- Inner half of a two-piece pump handle for a hydraulic shop press. The same piece also opens and shuts the jack's release valve.
- Datum: its inner end.
- Socket: a 20.5 mm bore, 56 mm deep, with a shoulder that narrows to 18 mm. The handle is pushed in and pulled out by hand.
- Extension: a loose tube, 22 mm outside and 17 mm inside, whose mouth must stop 120 mm from the datum. It locks on a 4 x 12 mm spring pin by an L-shaped slot, 5 mm wide, with its side leg 10 mm from the mouth. The pin must not stand out past the tube.
- Release screw: a 10 mm round head, 12 mm long, with a 3 x 22 mm pin across it 7.5 mm from the face of its port. The handle turns it with about 2 Nm and must stay clear of that face.
- Load: up to 470 N across the handle, 380 mm from the datum.
- Used in damp, oily garages; 4,000 a year.

One bar has to fit a socket, a tube and a valve screw. I start from 20 mm bright C45 bar, 170 mm long, whose surface already suits the 20.5 mm socket.

The outer end is turned to a 16.7 mm spigot, 50 mm long, with 0.3 mm of play in the tube. A short taper at 120 mm stops the tube. The tube presses on the spigot's end with 470 N x 260 / 50 = 2.4 kN, so at its pin hole the spigot bends with 2.4 kN x 40 mm / 335 mm³, or about 290 MPa. Mild steel S235 would yield, hence C45.

That pin hole is 4 mm across and 9.5 mm deep, 10 mm from the taper's end. The 12 mm pin then stands 2.5 mm proud, just below the tube's outside.

The inner end is the key for the release screw: a 10.5 mm hole, 10 mm deep, takes the head, and a milled notch, 4 mm wide and 7 mm deep, drives the cross pin. The notch bottoms on the pin with the handle 2 mm off the port. The bar is blackened and needs oiling in damp places.

The part in FreeCAD (millimetres):

```python
"""Handle. Its plain end goes into the socket, and the notch there turns the release screw."""

import math
import FreeCAD as App
import Part
from FreeCAD import Vector

handle_d, handle_len, handle_spigot_d, handle_spigot = 20, 170, 16.7, 50
key_d, key_depth, notch_w, notch_depth = 10.5, 10, 4, 7
bayonet_d = 4
bayonet_len = 12
bayonet_proud = 2.5
bayonet_at = 10
bayonet_z = handle_len - handle_spigot + bayonet_at
X = Vector(1, 0, 0)
Z = Vector(0, 0, 1)


def point_len(d):
    """Length of the point of a 118 degree drill."""
    return d / 2 / math.tan(math.radians(59))


def drilled(at, along, d, depth):
    """What a drill takes away; depth is to the end of the full diameter."""
    hole = turned((0, -1), (d / 2, -1), (d / 2, depth), (0, depth + point_len(d)))
    hole.Placement = App.Placement(at, App.Rotation(Z, along))
    return hole


def turned(*outline):
    """A round piece from its (radius, z) outline."""
    points = [Vector(x, 0, z) for x, z in outline]
    profile = Part.Face(Part.makePolygon(points + points[:1]))
    return profile.revolve(Vector(0, 0, 0), Z, 360)


r, spigot = handle_d / 2, handle_spigot_d / 2
handle = turned((0, 0), (r - 0.5, 0), (r, 0.5), (r, handle_len - handle_spigot - 2), (spigot, handle_len - handle_spigot),
                (spigot, handle_len - 0.8), (spigot - 0.8, handle_len), (0, handle_len))
handle = handle.cut(drilled(Vector(0, 0, 0), Z, key_d, key_depth))
handle = handle.cut(Part.makeBox(handle_d + 2, notch_w, notch_depth + 1, Vector(-r - 1, -notch_w / 2, -1)))
handle = handle.cut(drilled(Vector(spigot, 0, bayonet_z), -X, bayonet_d, bayonet_len - bayonet_proud))

result = handle
Part.show(result)
```
